The plastic cover over a robot's shoulder motor needs support on its far side, where there is no casting to screw to.

Measure from the robot's vertical axis and the base's underside (x forward, y left, z up). The only place to fix to is a machined face at y = 5, looking left, with M6 threads at (x 55, z 518) and (x 95, z 518). The motor lies just below: x 10 to 140, y 5 to 210, top at z 490. The cover comes down on two posts at (-2, 160) and (152, 122), which end at z 500 and have M5 threads open downward. A fitter must be able to reach those screws with the motor in place.

Allow for a hand leaning on the cover, 150 N at one post. Yearly need: 1,000.

This is a cantilever with only 10 mm between the motor and the posts. A single 4 mm sheet of S355, laser-cut and bent once, fits: the shelf lies from z 496 to 500, which leaves 6 mm over the motor.

The upright turns up against the machined face and takes two M6 screws. The bend is 80 mm wide. With 150 N at the farther post, 147 mm out, it sees 22 N m / 213 mm³ = 103 MPa in bending, well below the steel's 355 MPa yield.

From that root the shelf spreads to both posts. Their 5.5 mm holes lie outside the motor's width, so screw heads and key pass beside it from below. Free corners are rounded to 8 mm, and the part is powder coated.

The model, in CadQuery:

```python
"""Cover stay."""

import math
import cadquery as cq

J2_FORWARD = 75
CLEARANCE = {4: 4.5, 5: 5.5, 6: 6.6, 8: 9, 10: 11, 12: 13.5, 16: 17.5, 20: 22}

J2_MOTOR_FACE = 5
STAY_LEVEL, STAY_SHEET, STAY_ROOT, STAY_UPRIGHT = 496, 4, 80, 24  # the stay under the shoulder cover
STAY_TIP = [(163, 112), (163, 132), (8, 171), (-13, 171), (-13, 150)]
STAY_SCREWS = [(-20, 0), (20, 0)]
DOME_SCREWS = [(-2, 160), (152, 122)]

root, half = J2_MOTOR_FACE + 2 * STAY_SHEET, STAY_ROOT / 2
hinge = STAY_LEVEL + 2 * STAY_SHEET


def on_bend(radius):
    """The middle of the bend's arc, as (y, z)."""
    return root - radius * math.sqrt(0.5), hinge - radius * math.sqrt(0.5)


shelf = (
    cq.Workplane("XY", origin=(0, 0, STAY_LEVEL))
    .polyline([(J2_FORWARD - half, root), (J2_FORWARD + half, root), *STAY_TIP])
    .close()
    .extrude(STAY_SHEET)
    .edges("|Z and (not <Y)")
    .fillet(8)
)
dome_holes = (
    cq.Workplane("XY", origin=(0, 0, STAY_LEVEL))
    .pushPoints(DOME_SCREWS)
    .circle(CLEARANCE[5] / 2)
    .extrude(STAY_SHEET)
)

# the bend and the upright, drawn from the side
upright = (
    cq.Workplane("YZ", origin=(J2_FORWARD - half, 0, 0))
    .moveTo(root, STAY_LEVEL)
    .threePointArc(on_bend(2 * STAY_SHEET), (J2_MOTOR_FACE, hinge))
    .lineTo(J2_MOTOR_FACE, hinge + STAY_UPRIGHT)
    .lineTo(J2_MOTOR_FACE + STAY_SHEET, hinge + STAY_UPRIGHT)
    .lineTo(J2_MOTOR_FACE + STAY_SHEET, hinge)
    .threePointArc(on_bend(STAY_SHEET), (root, STAY_LEVEL + STAY_SHEET))
    .close()
    .extrude(STAY_ROOT)
    .edges("|Y and >Z")
    .fillet(8)
)
motor_holes = (
    cq.Workplane("XZ", origin=(J2_FORWARD, J2_MOTOR_FACE, 518))
    .pushPoints(STAY_SCREWS)
    .circle(CLEARANCE[6] / 2)
    .extrude(-STAY_SHEET)
)

stay = shelf.cut(dome_holes).union(upright.cut(motor_holes))

result = stay
```
